In a robot's wrist joint this piece closes the gear toward the motor and carries the rear bearing of the motor shaft. Distances in mm from the housing's ledge, positive toward the gear.
- Housing: Ø70 bore; the ledge at 0 is open inside Ø50.
- Gear: its rim's face lies at 3, with a Ø53.4 recess 1.9 deep that must centre this piece. Six M3 screws on Ø64, every 60° from 30°, clamp gear and piece to the ledge.
- A sensor lead passes at 240° on the same circle, through a 3.4 mm way.
- Bearing: 17 × 26 × 5, from 2 to 7, held both ways against 40 N of thrust from the gear. A spring on the shaft adds a steady 60 N toward the motor, so this piece bears up to 100 N that way.
- A Ø19.9 ring on the shaft turns between 0.8 and 2.
- The gear's thin cup, Ø34.5 inside, flexes round the bearing and must not be touched.
- Grease on the gear side, kept in by liquid gasket on this piece's faces and round the sensor lead. Yearly need: 12,000.

The piece is round, and its bearing seat must run true to the gear, so it is turned from 6061-T6 and then drilled.

The flange is 3 mm thick and Ø69.94, free in the housing's bore, because the gear does the centring. A step of Ø53.39, 1.2 mm high, enters the gear's recess and stops 0.7 mm short of its floor.

The bearing sits in a Ø26.01 seat. A lip 2 mm thick holds it on the motor side, and a snap ring in a Ø26.8 groove holds it on the gear side, so thrust is taken both ways. The lip's Ø22 bore leaves 1 mm round the ring on the shaft.

The boss round the bearing is Ø30.6. That leaves about 2 mm to the flexing cup, and 1.9 mm of wall behind the groove. Six 3.4 mm holes take the screws, and a seventh passes the lead.

The part in build123d (millimetres):

```python
"""Small end plate. The housing's ledge lies at z = -20, and the gear toward -z."""

from math import cos, radians, sin
from build123d import *

WRIST_1 = 126.7
WRIST_2 = 99.7
PILOT = 0.005
RUN = 0.03
LEAD_IN, EDGE = 0.5, 0.3
CLEARANCE = {2: 2.2, 2.5: 2.7, 3: 3.4, 4: 4.5, 6: 6.6}
WRIST_BAND_WIDTH = 5
BOARD = 1.6
LOWER_STANDOFF = 12
UPPER_STANDOFF = 22
WASHER = 1
STAR = 2
SPRING = 2
STAR_LIFT = 0.5
SNAP_PLAY, SNAP_LAND = 0.1, 1.5  # a snap ring's groove is so much wider than the ring, and so far from the edge
PIN = 5
PLATE_STEP = 1.2
GUIDE_BOND, GUIDE_COLLAR, GUIDE_GAP = 0.15, (2.5, 1.5), 2  # the cable guide's glue line, its collar, and its room to grow when damp and warm
HOLDER_SEAT = 3
HOLDER_BOSS = (5.4, 6)
BLADE = (5.6, 2.2)
PLUG_NOTCH = (3, 16)  # in the board's edge, where the bus plug comes up from the port


class Module:
    """Sizes that follow from a module's table."""

    def __init_subclass__(j):
        j.board, j.board_turn = j.deck + LOWER_STANDOFF, j.lead_angle - 90
        j.post_angles = list(j.standoffs)
        j.star = j.deck + STAR_LIFT
        j.hub = j.star + STAR + WASHER + SPRING
        j.ledge_top = j.ledge + j.ledge_thick
        j.front_z = j.face - j.front[2]
        j.rear_top = j.ledge - j.plate_lip
        j.rear_z = j.rear_top - j.rear[2]
        j.seal_land, j.track_seat = j.race_r - 0.4, j.outer_face - 0.5
        j.pin_r = j.star_tip + PIN / 2 + 0.5
        j.hub_flats = 2 * j.track_r - 4
        j.guide_bore = j.guide / 2 - GUIDE_BOND - j.guide_wall
        j.guide_mouth, j.guide_top = j.flange_end - GUIDE_COLLAR[1], j.board + BOARD + HOLDER_SEAT - GUIDE_GAP
        j.notch = j.board_flat - PLUG_NOTCH[0]
        j.holder_screw = j.notch - BLADE[0] - HOLDER_BOSS[0] / 2 + 1


class Small(Module):
    """The three wrist joints."""
    name, gear_size, rated, peak = "Small", 14, 14, 28  # N m; the motor gives 18 through the gear at 80%, and the gear bears 14 on average
    motor_rated, motor_peak, amps = 0.22, 0.5, 2.2
    r, port_r, blend = 38, 37.4, 6
    mouth = 47
    port = WRIST_2 - mouth - WRIST_BAND_WIDTH
    long_port = WRIST_1 - mouth - WRIST_BAND_WIDTH
    rim, slant, top, tilt, cap_edge = 26, 20, 56.5, 3.5, 9
    post_r, standoffs = 31, dict.fromkeys((60, 180, 300), UPPER_STANDOFF)
    shell, sleeve, ledge, ledge_thick, deck, deck_thick, deck_hole = 34.5, 28.2, -20, 5, 11, 3, 11.5
    port_bore, window = 31.6, (26, -12, 25)
    gear_r, pitch_r, output_r, race_r, roller, rollers, balls = 35, 17.8, 25, 26.3, 3.5, 30, 17
    face, outer_face, race_face, flex_rim, plate = -45, -39.5, -35, -26, -23
    screw, gear_screws, gear_screw_r, gear_screw_length = 3, [30 + 60 * k for k in range(6)], 32, 25
    flange_screws, flange_screw_r, flange_screw_length, flange_grip = 8, 22, 10, 4
    front, rear, plate_lip = (20, 32, 7), (17, 26, 5), 2  # bearings 6804 and 6803
    snap, snap_width, shaft_groove, bore_groove = 1.2, 1.75, 16.4, 26.8  # snap rings SW 17 and SB 26
    cam_bore, rotor_bore, brake_bore, shaft_bore, guide, guide_wall, flange_end = 20, 16, 14, 11, 9.5, 0.8, -58.5
    stator_r, rotor_r, stack, turns = 25, 14.5, (-14.5, 1.5), 3.5
    star_root, star_tip, star_arm, track_r, brake_angle = 12, 17, 4, 12, 300
    lead_r, lead_angle, lead_hole, reader_angle = 20, 120, 6, 240
    board_r, board_flat, bundle = 34.8, 29, 4


READER_HOLE = 3.4


def polar(r, angle, z=0):
    return Vector(r * cos(radians(angle)), r * sin(radians(angle)), z)


def half_section(points):
    """Half section (r, z) of a round piece. A third number breaks that corner: a chamfer, or a radius if negative."""
    with BuildSketch() as half:
        Polygon(*[p[:2] for p in points], align=None)
        for r, z, size in (p for p in points if len(p) == 3):
            corner = half.vertices().sort_by_distance((r, z))[0]
            chamfer(corner, size) if size > 0 else fillet(corner, -size)
    return Plane.XZ * half.sketch


def turn(points, mode=Mode.ADD):
    revolve(half_section(points), Axis.Z, mode=mode)


def annulus(inner, outer, low, high):
    return [(inner, low), (outer, low), (outer, high), (inner, high)]


def bores(places, diameter, low, high, mode=Mode.SUBTRACT):
    """Round holes (or pins) along z at the given places."""
    with BuildSketch(Plane.XY.offset(low)) as circles:
        with Locations(*[(p.X, p.Y) for p in places]):
            Circle(diameter / 2)
    extrude(circles.sketch, high - low, mode=mode)


def circle_of(r, angles):
    return [polar(r, a) for a in angles]


def plate_groove(j):
    return j.rear_z - j.snap, j.rear_z + SNAP_PLAY


def plate_outside(j):
    """The step centres the plate, and with it the shaft, in the flexspline's rim."""
    boss, pilot, step = j.pitch_r - 2.5, j.race_r + 0.4 - PILOT, j.plate - PLATE_STEP
    return [(boss, plate_groove(j)[0] - SNAP_LAND, LEAD_IN), (boss, step), (pilot, step, EDGE), (pilot, j.plate), (j.gear_r - RUN, j.plate, EDGE), (j.gear_r - RUN, j.ledge, LEAD_IN)]


def plate_inside(j):
    """The rear bearing lies between the lip and a snap ring, and takes the wave generator's thrust both ways."""
    seat = j.rear[1] / 2 + PILOT
    return [(seat - 2, j.ledge), (seat - 2, j.rear_top), (seat, j.rear_top), (seat, plate_groove(j)[0] - SNAP_LAND, EDGE)]


def gear_holes(j, low, high):
    bores(circle_of(j.gear_screw_r, j.gear_screws), CLEARANCE[j.screw], low, high)
    bores([polar(j.gear_screw_r, j.reader_angle)], READER_HOLE, low, high)


j = Small

with BuildPart() as piece:
    turn(plate_outside(j) + plate_inside(j))
    turn(annulus(0, j.bore_groove / 2, *plate_groove(j)), Mode.SUBTRACT)
    gear_holes(j, j.plate, j.ledge)

result = piece.part
```
